- Bottom of a round tray that turns with a gripper. An energy chain lies in it and feeds the gripper through ±180°.
- Datum: the turning axis, and the top of two welded aluminium bars below. The bars run along x and are 38.1 mm wide and 940 mm long, with centrelines at y = ±245 mm from the axis.
- A rolled aluminium wall with an inner radius of 547 mm is welded round the edge.
- A flange 200 mm across must pass up or down through the middle when the gripper is changed.
- A 12 mm hose and an 11 mm cable, 30 mm apart, drop through near x = -360, y = -330 mm, with a rubber edge.
- Load: about 3 kg of chain, plus its lines.
- Low inertia matters.
- 24 a year.

The tray swings with every blank, so its floor should be light. A disc of 3 mm 5052 weighs 7.3 kg; in steel it would be 21 kg. This alloy welds well to the bars and the wall, and 3 mm is stiff enough for a few kilograms of chain.

The disc's radius is 547 mm, so it fits inside the wall and locates it for welding. The central hole is 230 mm, which leaves 15 mm all round the flange as the gripper is raised or lowered.

Hose and cable pass through one port of 80 x 60 mm, with 25 mm corners so that a rubber edging can follow them. The port lies 36 mm clear of the nearest bar, and 19 mm of metal remains between it and the wall.

Everything is in one plane, so the laser cuts outline, hole and port in one go. The edges are broken to spare hands and hoses.

The part in FreeCAD (millimetres):

```python
"""Tray floor."""

import FreeCAD as App
import Part
from FreeCAD import Vector

SHEET = 3.04
EDGE_BREAK = 0.3  # cut edges are dressed by hand
RING_R = 550
TRAY_HOLE = 230
RING_IN = RING_R - SHEET
TRAY_PORT, TRAY_PORT_SIZE = (-360, -330), (80, 60, 25)

x, y = TRAY_PORT
length, width, corner_r = TRAY_PORT_SIZE
port = Part.makeBox(length, width, SHEET, Vector(x - length / 2, y - width / 2, 0))
port = port.makeFillet(corner_r, [e for e in port.Edges if e.BoundBox.ZLength > SHEET / 2])

part = Part.makeCylinder(RING_IN, SHEET)
part = part.cut(Part.makeCylinder(TRAY_HOLE / 2, SHEET))
part = part.cut(port)
part = part.makeChamfer(EDGE_BREAK, [e for e in part.Edges if e.BoundBox.ZLength < SHEET / 2])

result = part
Part.show(result)
```
